Every wheel of a small robot car is closed by a cap that looks like a car's spoked wheel centre and passes the clamping force of the single screw that holds the wheel on. Its back is the datum, z outward: it rests on a 9.4 mm boss at z = 0 in a round recess whose wall is 29.4 mm across at its floor, z = −2, and opens slightly up to z = 5, then flares to the wheel's crest at z = 7.5; five bosses, 4.4 mm across at radius 14.2 mm, reach z = 1.5 and can stop it turning. The screw is 2.5 x 30 mm with a head 4.8 mm across, and must enter the shaft, whose end is at z = −15.5, by 12 to 14 mm; yearly need is 16,000.

Looks and clamping meet in one piece here, so I keep them apart within it. The clamping goes through a central sleeve, 8 mm across, which stands on the wheel's boss. The screw's head sits in its 6 mm bore on a floor 1.5 mm thick, which puts 30 − 1.5 − 15.5 = 13 mm of screw into the shaft. The spokes carry none of that force.

The cap is ABS, injection moulded and painted silver. It is 29.2 mm across, so it drops freely into the recess. Five notches in the back, 1.7 mm deep, go over the 1.5 mm bosses and stop the cap turning as the screw is driven.

Five forked spokes with a raised bead, and mock wheel nuts round the middle, make the car-wheel look. The highest point, 6.2 mm, stays below the wheel's crest. The back is hollowed 2.8 mm deep to thin the section, but that alone doesn't make it even: between the sleeve and the fork each spoke would still be 5.5 − 2.8 = 2.7 mm thick, and 3.4 mm under the bead, against 1.5 mm in the rim, so sinks could show in the painted face. The hollow therefore goes 4 mm deep behind these five roots, which leaves 1.5 mm, and 2.2 mm under the bead, which is only 0.9 mm wide there. It runs on into the fork, so no thin wall is left at its end, and it isn't a full ring, which would break into the square nut's hole at z = 3.

CAD program (FreeCAD, mm):

```python
"""Hub cap."""

import FreeCAD as App
import Part
from FreeCAD import Vector
from math import hypot, radians, sqrt, tan

DRAFT = 1
WALL = 1.5
FRAME_SCREWS = 5
FRAME_SCREW_R = 14.2
BOSS_D = 4.4
SLIP = 0.2
LEAD_IN = 0.3
CAP_D, CAP_RIM_H, CAP_SPOKES = 29.2, 5.5, 5
CAP_H, CAP_STEM_R, CAP_BEAD_W, CAP_BEAD_EDGE = 6.2, 7.5, 1.3, 0.3
CAP_SLEEVE_D, CAP_BORE = 8, 6
CAP_FLOOR, CAP_BACK, CAP_NOTCH = 1.5, 2.8, 1.7
WINDOW_ROOT, WINDOW_KNEE, WINDOW_TIP = (3.4, 1.0), (6.6, 2.6), (11.9, 3.5)  # half of a window between two spokes
FORK_ROOT, FORK_TIP = (8.4, 1.2), (12.0, 3.1)  # half of the window in a spoke's fork
WINDOW_ROUND = 0.5
ROOT_BACK, ROOT_FROM, ROOT_TO = 4, (4, 1.6), (9, 3.2)  # deeper hollow behind a spoke's root, and half of its outline, from the sleeve into the fork
STUD_R, STUD_D, STUD_H, KEY_W, KEY_HOLE = 4.6, 1.7, 5, 2.6, 1  # mock wheel nuts; one is square
HUB_SCREW_HOLE = 2.8
UP = Vector(0, 0, 1)


def lean(height, angle=DRAFT):
    """How far a drafted wall of that height stands back."""
    return height * tan(radians(angle))


def around(shape, count, start=0):
    """Copies of a shape, evenly spaced about the z axis."""
    return [shape.rotated(Vector(), UP, start + i * 360 / count) for i in range(count)]


def turned(*points):
    """A closed outline (r, z), revolved about z."""
    corners = [Vector(r, 0, z) for r, z in points]
    return Part.Face(Part.makePolygon(corners + corners[:1])).revolve(Vector(), UP, 360)


def wedge(start, end, height):
    """A drafted block on the xy plane that is symmetric about x; start, end: its corners on one side."""
    (x0, y0), (x1, y1) = start, end
    slope = (y1 - y0) / (x1 - x0)
    outlines = []
    for z in (0, height):
        inset = lean(z)
        a, b = x0 + inset, x1 - inset
        ya, yb = [y0 + slope * (x - x0) - inset * hypot(1, slope) for x in (a, b)]
        corners = [Vector(a, -ya, z), Vector(b, -yb, z), Vector(b, yb, z), Vector(a, ya, z)]
        outlines.append(Part.makePolygon(corners + corners[:1]))
    return Part.makeLoft(outlines, True, True)


def window(side, grow=0):
    """A window of the cap that is symmetric about x and ends at the rim; side: its corners from the hub outward."""
    rim = hypot(*side[-1])
    points = [Vector(x, y, 0) for x, y in side]
    normals = [Vector(-1, 0, 0)]
    for a, b in zip(points, points[1:]):
        normals.append(Vector(a.y - b.y, b.x - a.x, 0).normalize())

    # Centres of the rounded corners; the last one touches the rim's arc
    centres = [p - (a + b) * (WINDOW_ROUND / (1 + a.dot(b))) for p, a, b in zip(points, normals, normals[1:])]
    n = normals[-1]
    h = points[-1].dot(n) - WINDOW_ROUND
    tip = n * h + Vector(n.y, -n.x, 0) * sqrt((rim - WINDOW_ROUND) ** 2 - h ** 2)
    centres.append(tip)
    normals.append(Vector(tip).normalize())

    r = WINDOW_ROUND + grow
    corners = [(c + a * r, c + (a + b).normalize() * r, c + b * r) for c, a, b in zip(centres, normals, normals[1:])]
    other = [tuple(Vector(p.x, -p.y, 0) for p in reversed(corner)) for corner in reversed(corners)]
    outline = corners + other
    edges = []
    for i, corner in enumerate(outline):
        following = outline[(i + 1) % len(outline)]
        edges.append(Part.Arc(*corner).toShape())
        if i == len(corners) - 1:
            edges.append(Part.Arc(corner[2], Vector(rim + grow, 0, 0), following[0]).toShape())
        else:
            edges.append(Part.LineSegment(corner[2], following[0]).toShape())
    return Part.Wire(edges)


def opened(side):
    """The drafted cutter of a window, narrower toward the back."""
    front = window(side).translated(Vector(0, 0, CAP_H))
    back = window(side, -lean(CAP_H, 2 * DRAFT))
    return Part.makeLoft([front, back], True, True)


def cap_back():
    """The hollow behind the spokes, deeper at their roots, and the notches that sit over the wheel's screw bosses."""
    inner, outer = CAP_SLEEVE_D / 2, CAP_D / 2 - WALL
    back = turned((inner - lean(CAP_BACK), 0), (outer + lean(CAP_BACK), 0), (outer, CAP_BACK), (inner, CAP_BACK))
    # As wide as the spokes' roots, but clear of the square nut's hole
    roots = around(wedge(ROOT_FROM, ROOT_TO, ROOT_BACK), CAP_SPOKES)
    notch_r = (BOSS_D + SLIP + LEAD_IN) / 2
    notch = Part.makeCone(notch_r, notch_r - lean(CAP_NOTCH, 5 * DRAFT), CAP_NOTCH, Vector(FRAME_SCREW_R, 0, 0))
    return back.multiFuse(roots + around(notch, FRAME_SCREWS)).removeSplitter()


between = 180 / CAP_SPOKES
key = 7 * between
opening, fork = (WINDOW_ROOT, WINDOW_KNEE, WINDOW_TIP), (FORK_ROOT, FORK_TIP)

cap = turned((0, 0), (CAP_D / 2, 0), (CAP_D / 2 - lean(CAP_RIM_H), CAP_RIM_H - LEAD_IN),
             (CAP_D / 2 - lean(CAP_RIM_H) - LEAD_IN, CAP_RIM_H), (0, CAP_RIM_H))

# A raised bead runs up each arm of a fork and over the rim to the next
bead_h = CAP_H - CAP_RIM_H
bead = Part.makeCylinder(FORK_ROOT[0] + CAP_BEAD_W, bead_h).rotated(Vector(), UP, between)
border = Part.Face(window(opening, CAP_BEAD_W)).extrude(Vector(0, 0, bead_h))
bead = bead.multiFuse(around(border, CAP_SPOKES, between)).removeSplitter()
bead = bead.cut(Part.makeCylinder(CAP_STEM_R, bead_h))
bead = bead.translated(Vector(0, 0, CAP_RIM_H))
bead = bead.makeFillet(CAP_BEAD_EDGE, [e for e in bead.Edges if e.CenterOfMass.z > CAP_H - 0.001])
cap = cap.fuse(bead).removeSplitter()

cap = cap.cut(around(opened(opening), CAP_SPOKES, between) + around(opened(fork), CAP_SPOKES))

sleeve = Part.makeCone(CAP_SLEEVE_D / 2 + lean(CAP_H), CAP_SLEEVE_D / 2, CAP_H)
cap = cap.fuse(sleeve).removeSplitter()

# The studs' seams are buried in the sleeve
stud = Part.makeCone(STUD_D / 2 + lean(STUD_H), STUD_D / 2, STUD_H, Vector(-STUD_R, 0, 0))
studs = [stud.rotated(Vector(), UP, key + 2 * between * i - 180) for i in range(1, CAP_SPOKES)]
key_r = STUD_R + KEY_HOLE / 2
square = wedge((key_r - KEY_W / 2, KEY_W / 2), (key_r + KEY_W / 2, KEY_W / 2), STUD_H)
cap = cap.multiFuse(studs + [square.rotated(Vector(), UP, key)]).removeSplitter()
key_hole = Part.makeCylinder(KEY_HOLE / 2, 2 * KEY_HOLE, Vector(key_r, 0, STUD_H - 2 * KEY_HOLE))
cap = cap.cut(key_hole.rotated(Vector(), UP, key))

cap = cap.cut(turned((0, 0), (HUB_SCREW_HOLE / 2, 0), (HUB_SCREW_HOLE / 2, CAP_FLOOR), (CAP_BORE / 2 - lean(CAP_H), CAP_FLOOR),
                     (CAP_BORE / 2, CAP_H), (0, CAP_H)))
cap = cap.cut(cap_back()).removeSplitter()

result = cap
Part.show(result)
```
